Steel on steel rattles. The wire gate at the back of a shopping basket, about 1 kg, falls shut against an 8 mm steel rod each time a trolley leaves the row. Please design the piece that softens this; there are two on each rod, so 100,000 a year.

Take the middle of the rod as datum. A 4 mm wire of the basket floor is welded under the rod at the piece's middle and runs forward, 2.3° off square, toward the middle of the trolley. The next floor wires are 31.5 mm away on either side. A cross wire of the floor lies about 34 mm ahead of the rod.

One 4 mm gate wire lands on the front of the piece, 4.5 mm to the side of its middle. The piece must not wander along the rod. It is fitted by hand after the steel has been plated, and it stays outdoors.

I make it a clip that snaps onto the rod, moulded in polypropylene, which is tough, cheap and unharmed by water. Sunlight and frost make plain grades brittle, so it must be a UV-stabilised impact copolymer. The bore is 8 mm and the wall 1.5 mm. The mouth faces backward and is 6.8 mm wide, so each lip gives by 0.6 mm as the clip is pushed on from the front. The gate then lands on the closed side and pushes the clip further onto the rod.

It is 32 mm long, so the gate wire lands well inside its ends and the neighbouring floor wires stay clear. A 6 mm slot in its underside stands astride the floor wire with 1 mm on each side at the rod, which stops it wandering. The wire slants by 1 mm up to the tongues' tips, so there one side keeps only about 0.1 mm; the piece still fits, as it can shift along the rod by 1 mm the other way. Two flat tongues, one on each side of that wire, reach 21 mm forward under the floor level.

The mould parts across the middle, with 0.6° of draft both ways, and a slide forms the slot. The bore, wall and mouth given above are those at the middle; at the ends the draft makes them 8.3 mm, 1.2 mm and 7.1 mm.

CAD program (OpenSCAD, mm):

```openscad
// Gate buffer. A clip on the sill, which the gate falls against; a long wire in its slot keeps it from sliding. x forward, y up, z along the sill.

$fn = 96;

MESH_D = 4;
FRAME_D = 8;
BUFFER_LONG = 32;
BUFFER_WALL = 1.5;
BUFFER_TONGUE = 21;

r = FRAME_D / 2;
outer_r = r + BUFFER_WALL;
step_x = r + 1.2;
step_y = -sqrt(pow(outer_r, 2) - pow(step_x, 2));
tongue_y = 0.5 - r;
mouth_y = (FRAME_D - 1.2) / 2;

half = BUFFER_LONG / 2;
draft = half * tan(0.6);  // how far the walls lean in at each end
eps = 0.001;

module buffer_slot() {
    roof_y = 1 - FRAME_D / 2;
    depth = BUFFER_LONG + FRAME_D;
    top_z = (MESH_D + 2) / 2;
    bottom_z = top_z + depth * tan(1);

    rotate([90, 0, 90])
        linear_extrude(3 * BUFFER_TONGUE, center = true)
            polygon([
                [roof_y, -top_z],
                [roof_y, top_z],
                [roof_y - depth, bottom_z],
                [roof_y - depth, -bottom_z]
            ]);
}

module both_ends() {
    children();
    mirror([0, 0, 1]) children();
}

// Ring and tongue
module body() {
    // The step trims the tongue's top
    tongue_h = tongue_y + outer_r + 1;

    cylinder(h = half, r1 = outer_r, r2 = outer_r - draft);

    hull() {
        translate([0, -outer_r, 0])
            cube([BUFFER_TONGUE, tongue_h, eps]);
        translate([0, -outer_r + draft, half - eps])
            cube([BUFFER_TONGUE - draft, tongue_h, eps]);
    }

    // Web between ring and tongue
    linear_extrude(half)
        polygon([[0, 0], [0, -r], [step_x, -r], [step_x, step_y]]);
}

// Space over the tongue, in front of the ring
module step() {
    module profile() {
        translate([step_x, tongue_y])
            square([BUFFER_TONGUE, step_y - tongue_y]);
    }

    hull() {
        translate([0, 0, -eps])
            linear_extrude(eps) profile();
        translate([0, 0, half])
            linear_extrude(eps) offset(r = draft) profile();
    }
}

// Bore for the sill, open to the back
module bore() {
    translate([0, 0, -eps])
        cylinder(h = half + 2 * eps, r1 = r, r2 = r + draft);

    hull() {
        translate([-FRAME_D, -mouth_y, -eps])
            cube([FRAME_D, 2 * mouth_y, eps]);
        translate([-FRAME_D, -mouth_y - draft, half])
            cube([FRAME_D, 2 * (mouth_y + draft), eps]);
    }
}

module buffer() {
    difference() {
        both_ends() body();
        both_ends() {
            step();
            bore();
        }
        buffer_slot();
    }
}

buffer();
```
